- Right-hand carriage plate (looking uphill) of a mobile conveyor. The inclined frame swings on it from 0 to 45 degrees and is locked to it.
- Datum: x from the upright's middle toward the low end, z from pivot height.
- Pivot: 14 mm pin at x 42.2. The frame's rail sweeps over the inner face.
- Lock: M8 stud 100 mm from the pivot, 23 mm brake linings on both faces. Its nut has radial 90 degree ridges, 0.7 mm proud, around radii 85 and 115 mm.
- Outside: slide pad, M6 threads at x ±15, z -20 and -100.
- Height lever's 16 mm nut at (-48, -141); M8 screws at x 0 and 39, z -135 and -175.
- Inside: 50 mm square crossbar at (36, -212), M6 ports 37 mm apart.
- The ridges carry 1.9 kN; the lock clamps with 4 kN.
- Dry, dusty halls; 300 a year.

Most of this part is outline, holes and one curved slot, so I laser-cut it from 5 mm S235. The vees are milled, and the plate is coated. The height lever's nut is a press fit, which neither a laser-cut nor a coated hole can hold, so its 16 mm hole is cut undersize and reamed to H7 after coating.

The slot is 8.5 mm wide at 100 mm radius, and its ends stop the frame at 0 and 45 degrees. Vees 0.8 mm deep lie beside it in two bands, every 0.75 degrees. They are 1.6 mm wide but only 1.1 and 1.5 mm apart, so no flats remain on which the nut could rest unseated. Their 45 degree flanks turn 1.9 kN of load into at most 1.9 kN pushing the nut out, against 4 kN of clamping. The track between the bands is smooth over 21.9 mm only, so the 23 mm lining on the inner face laps the vees' tapered ends by 0.55 mm on each side. That is under 2% of its area and hardly changes the braking, but its edges will wear there first.

The pad's four screws are countersunk from inside, because the rail passes over the upper two. The plate reaches down to z -238 to hold the crossbar, and its round edge leaves 5 mm outside the outer vees.

CAD program (CadQuery, mm):

```python
"""Tilt plate far."""

import math
import cadquery as cq

KNEE_X = 895
SLOPE = 29
LOCK_R = 100  # from the pivot to the lock's stud
NOTCH_STEP, NOTCH_DEPTH = 0.75, 0.8  # degrees between the vees that keep the slope, and their depth; they leave no flats
RIDGE_NUT_L = 36
NECK_W = 7.8
NECK_GAP = 24
NOTCH_RS = [LOCK_R + s * (RIDGE_NUT_L + NECK_GAP) / 4 for s in (-1, 1)]  # two bands, with the brake's smooth track between them
NOTCH_L = (RIDGE_NUT_L - NECK_GAP) / 2 + 0.5
TILT_AT, TILT_MAX = 975, 45  # from the inclined frame's lower hinge, at KNEE_X, up the frame to the pivot; steepest slope
TILT_X = KNEE_X - TILT_AT * math.cos(math.radians(SLOPE))
TILT_T, TILT_R, TILT_TOP, TILT_BOTTOM = 5, 124, 18, -238
TILT_BACK, TILT_LEG = -68, 76  # from the upright's middle
BUSH_D = 14
BAR_PORTS = 37
BAR_AT = (36, -212)
CLAMP_Z, HEEL_X, HEIGHT_LOCK = (-135, -175), 39, (-48, -141)
PAD_SCREWS = [(x, z) for x in (-15, 15) for z in (-100, -20)]
PAD_SINK = 13.8
NUT_BUSH_D = 16


def polar(r, angle, centre=(0, 0)):
    return centre[0] + r * math.cos(math.radians(angle)), centre[1] + r * math.sin(math.radians(angle))


def bolt_circle(d, centre=(0, 0)):
    return [polar(d / 2, angle, centre) for angle in (45, 135, 225, 315)]


def square(pitch, centre=(0, 0)):
    return bolt_circle(pitch * math.sqrt(2), centre)


def arc_slot(plate, centre, r, start, end, width):
    """A curved slot through the plate."""
    middle, inner, outer = (start + end) / 2, r - width / 2, r + width / 2
    return (
        plate.moveTo(*polar(outer, start, centre))
        .threePointArc(polar(outer, middle, centre), polar(outer, end, centre))
        .tangentArcPoint(polar(inner, end, centre), relative=False)
        .threePointArc(polar(inner, middle, centre), polar(inner, start, centre))
        .tangentArcPoint(polar(outer, start, centre), relative=False)
        .close()
        .cutBlind(-TILT_T)
    )


def notch_angles(lowest, highest, drawn=SLOPE):
    """Angles round a hinge, in steps from the one drawn: the slopes that can be set, and on for the width of the nut's neck."""
    spare = math.degrees(NECK_W / (2 * LOCK_R - RIDGE_NUT_L))
    first, last = math.floor((lowest - spare - drawn) / NOTCH_STEP), math.ceil((highest + spare - drawn) / NOTCH_STEP)
    return [-drawn - k * NOTCH_STEP for k in range(first, last + 1)]


def serration(angles, face):
    """Radial vees that sink into a face, round its origin."""
    half = NOTCH_L / 2
    vee = (
        cq.Workplane("YZ", origin=(-half, 0, 0))
        .polyline([(-NOTCH_DEPTH, 0), (NOTCH_DEPTH, 0), (0, -NOTCH_DEPTH)])
        .close()
        .extrude(NOTCH_L)
    )
    for x in (-half, half):
        vee = vee.union(cq.Solid.makeCone(NOTCH_DEPTH, 0, NOTCH_DEPTH, cq.Vector(x, 0, 0), cq.Vector(0, 0, -1)))
    vee = vee.solids().val()
    turns = [cq.Location(cq.Vector(0, 0, 0), cq.Vector(0, 0, 1), angle) for angle in angles]
    vees = [vee.moved(face * turn * cq.Location(cq.Vector(r, 0, 0))) for turn in turns for r in NOTCH_RS]
    return cq.Workplane("XY").newObject(vees)


DRAW_SCREWS, HEEL_SCREWS = [(0, z) for z in CLAMP_Z], [(HEEL_X, z) for z in CLAMP_Z]
TILT_NOTCHES = notch_angles(0, TILT_MAX)


def make_tilt_plate_far():
    pivot = (TILT_X, 0)
    top_x = TILT_X + math.sqrt(TILT_R**2 - TILT_TOP**2)
    leg_z = -math.sqrt(TILT_R**2 - (TILT_LEG - TILT_X) ** 2)
    plate = (
        cq.Workplane("XZ", origin=(0, -TILT_T / 2, 0))
        .moveTo(TILT_BACK, TILT_BOTTOM)
        .lineTo(TILT_LEG, TILT_BOTTOM)
        .lineTo(TILT_LEG, leg_z)
        .threePointArc((TILT_X + TILT_R, 0), (top_x, TILT_TOP))
        .lineTo(TILT_BACK, TILT_TOP)
        .close()
        .extrude(-TILT_T)
    )
    plate = plate.edges("|Y").filter(lambda e: e.Center().x > 0 and e.Center().z > -TILT_R).fillet(15)
    plate = plate.edges("|Y").edges("<X or <Z").fillet(6)
    plate = arc_slot(plate, pivot, LOCK_R, -TILT_MAX, 0, 8.5)
    plate = (
        plate.pushPoints([pivot]).hole(BUSH_D + 0.2)
        .pushPoints(DRAW_SCREWS + HEEL_SCREWS).hole(9)
        .pushPoints(square(BAR_PORTS, BAR_AT)).hole(6.6)
        .pushPoints([HEIGHT_LOCK]).hole(NUT_BUSH_D)  # H7
        .pushPoints(PAD_SCREWS).cskHole(6.6, PAD_SINK, 90)  # ISO 10642 M6; the rail swings over the heads
    )
    face = cq.Workplane("XZ", origin=(TILT_X, -TILT_T / 2, 0)).plane.location
    return plate.cut(serration(TILT_NOTCHES, face))


result = make_tilt_plate_far()
```
